A reception robot's mast stands on a 4 mm aluminium chassis plate. This part stiffens the plate from below, between the mast's foot and the casters. Positions are from the plate's centre, x to the side and y to the back.

- Share the foot's two M6 bolts at x 69, y 22 and 78, and one more at y -22.
- Take three countersunk M4 screws from the plate at x 72, y -100, -46 and 100.
- Clear two M4 stud tips that stand 1 mm out of the plate at x 76, y -61 and -111.
- Carry 15 N m of fore-and-aft bending, when someone pushes the head until the robot tips.
- Stay between x 62 (battery tray) and x 97 (wheel pivots), and within 25 mm under the plate, where a moving beam passes.
- Clear casters that sweep 46 mm round x 97, y ±155.
- One each side; 2,000 a year.

The part is a straight stiffener with little height, so a stock angle does it: 20 x 20 x 3 mm in 6061-T6, sawn and drilled, with no tool to pay for. One leg lies under the plate and takes all the bolts; the other hangs down and gives the depth.

Through a 6.6 mm bolt hole the section modulus is about 270 mm³, so 15 N m gives 55 MPa, a fifth of the alloy's yield.

The length is 214 mm. Its ends lie 107 mm from the middle, 2 mm short of the second stud; there the outer corner is 50 mm from the caster's centre, against a sweep of 46.

The holes are alike at both ends: four of 6.6 mm, four of 4.5 and two of 5.5, the last as room for the first stud's tip. Some stay empty, but the same piece, turned round, serves left and right.

The model, in FreeCAD:

```python
"""Chassis rail, as it lies on the left. Origin on the outside of its corner, 83 mm to the side of the plate's centre and on the plate's underside; x points inward, y to the back, z down."""

import FreeCAD as App
import Part
from FreeCAD import Vector

SIDES = (1, -1)  # the robot's left is +x
CLEAR = {3: 3.4, 4: 4.5, 5: 5.5, 6: 6.6, 8: 9}  # ISO 273 medium
RAIL_X, RAIL_LEG, RAIL_T, RAIL_L = 83, 20, 3, 214  # two angles under the chassis carry the mast's feet toward the castors
RAIL_SCREW_X, RAIL_SCREW_YS = 72, (-100, -46, 100)
FOOT_Y = 50
FOOT_PITCH = 56
FOOT_BOLT_X = 69
DRIVER_Y = -86
DRIVER_SCREWS = (152, 50)


def corners(w, h):
    return [(s * w / 2, t * h / 2) for s in SIDES for t in SIDES]


def pierce(shape, d, spots, reach=5):
    """Round holes in the piece, square to the XY plane and this far to both sides of it."""
    return shape.cut([Part.makeCylinder(d / 2, 2 * reach, Vector(x, y, -reach)) for x, y in spots])


FOOT_BOLTS = [(x, FOOT_Y + y) for x, y in corners(2 * FOOT_BOLT_X, FOOT_PITCH)]
DRIVER_BOLTS = [(x, DRIVER_Y + y) for x, y in corners(*DRIVER_SCREWS)]
RAIL_HOLES = {d: [(RAIL_X - x, s * y) for y in sorted({abs(y) for y in ys}) for s in SIDES] for d, x, ys in (  # alike at both ends, so that one piece serves both sides
    (CLEAR[6], FOOT_BOLT_X, [y for _, y in FOOT_BOLTS]), (CLEAR[4], RAIL_SCREW_X, RAIL_SCREW_YS), (CLEAR[5], DRIVER_BOLTS[0][0], [DRIVER_BOLTS[0][1]]))}  # the last: room for a post's tip

profile = [(0, 0), (RAIL_LEG, 0), (RAIL_LEG, RAIL_T), (RAIL_T, RAIL_T), (RAIL_T, RAIL_LEG), (0, RAIL_LEG), (0, 0)]
rail = Part.Face(Part.makePolygon([Vector(x, -RAIL_L / 2, z) for x, z in profile])).extrude(Vector(0, RAIL_L, 0))
for d, spots in RAIL_HOLES.items():
    rail = pierce(rail, d, spots)

result = rail
Part.show(result)
```
